This beam is the backbone of a hanging sheet lifter and also its vacuum vessel, which must hold at least 10 litres at up to 90 kPa below atmosphere. From mid-length, it hangs by U-bolts at ±107 and ±139 mm under pads that end at ±146 mm; three sleeves with an 82 mm square bore slide along it with 1 mm of play a side, and the outer ones hang 1.64 kN as far out as 1,047 mm. Ten airtight threaded bosses, 19.8 mm in body with a 45 degree head of 23 mm, sit flush on its centrelines, on top at ±468, ±568 and ±1,046.5 mm and at the rear at ±175 and ±593.5 mm, and 5 mm plates close the ends from inside; 200 a year, for a dusty shop.

The sleeves settle the outside at 80 mm square, and a closed tube serves as beam and vessel at once. I take S355 square tube with a 4 mm wall, sawn and drilled.

- Bending: 1.64 kN x (1,047 - 146) mm = 1.47 kN m at the pad's edge. With the rounded corners the tube has 1.11 million mm⁴, so the stress is 53 MPa.
- Vacuum: 0.09 MPa on a 72 mm wide wall gives 0.09 x 72² / (2 x 4²) = 15 MPa.
- Volume: 72 x 72 mm inside, over 2,120 mm between the end plates, is 11 litres.

The length of 2,130 mm leaves 6.5 mm of wall beyond the outermost countersinks. All ten holes are alike, 20 mm with a 45 degree mouth of 24 mm, so each boss seats on its cone and can be welded and ground flush for the sleeves to pass. The tube is powder coated after welding and a leak test.

The model, in build123d:

```python
"""Beam. Main beam, which is also the vacuum manifold and reserve."""

import math
from collections import namedtuple
from build123d import *

Y = Vector(0, 1, 0)
Z = Vector(0, 0, 1)
Drilling = namedtuple("Drilling", "at along d depth thread thread_depth mouth", defaults=(None, 0, 0))
BEAM, BEAM_WALL, BEAM_R, BEAM_L = 80, 4, 8, 2130
BOSS_HOLE = 20
BOSS_MOUTH = 24
SLIDER_L = 80
ARM_X, ARM_X_LEAST = 1000, 640
BEAM_STOP_HEAD = 13
TAIL_XS = (468, 568)  # hose tails of the front and of the rear end cups
REAR_PORT_X = 175  # feed and rear middle cup
OUTER_STOP_X = ARM_X + (SLIDER_L + BEAM_STOP_HEAD) / 2
INNER_STOP_X = ARM_X_LEAST - (SLIDER_L + BEAM_STOP_HEAD) / 2  # on the rear face
BEAM_HOLES = [Drilling(at, along, BOSS_HOLE, 2 * BEAM_WALL, mouth=BOSS_MOUTH) for at, along in (
    *(((s * x, 0, BEAM / 2), -Z) for s in (-1, 1) for x in TAIL_XS),
    *(((s * REAR_PORT_X, BEAM / 2, 0), -Y) for s in (-1, 1)),
    *(((s * OUTER_STOP_X, 0, BEAM / 2), -Z) for s in (-1, 1)),
    *(((s * INNER_STOP_X, BEAM / 2, 0), -Y) for s in (-1, 1)))]
DRILL_POINT = math.radians(59)
CUT = Mode.SUBTRACT


def half_section(*points):
    """The section of a round piece, as radius and height."""
    with BuildSketch(Plane.XZ) as section:
        Polygon(*points, align=None)
    return section.sketch


def square_tube(plane, size, wall, radius):
    with BuildSketch(plane) as section:
        RectangleRounded(size, size, radius)
        RectangleRounded(size - 2 * wall, size - 2 * wall, radius - wall, mode=CUT)
    return section.sketch


def drill(holes):
    for hole in holes:
        r, point = hole.d / 2, hole.d / 2 / math.tan(DRILL_POINT)
        mouth = [(r, 0)]
        if hole.thread:
            mouth = [(hole.thread.d / 2, 0), (hole.thread.d / 2, hole.thread_depth), (r, hole.thread_depth)]
        elif hole.mouth:
            mouth = [(hole.mouth / 2, 0), (r, hole.mouth / 2 - r)]
        plane = Plane(hole.at, z_dir=hole.along)
        revolve(plane.location * half_section((0, 0), *mouth, (r, hole.depth), (0, hole.depth + point)), Axis(hole.at, hole.along), mode=CUT)


with BuildPart() as beam:
    extrude(square_tube(Plane.YZ, BEAM, BEAM_WALL, BEAM_R), BEAM_L / 2, both=True)
    drill(BEAM_HOLES)

result = beam.part
```
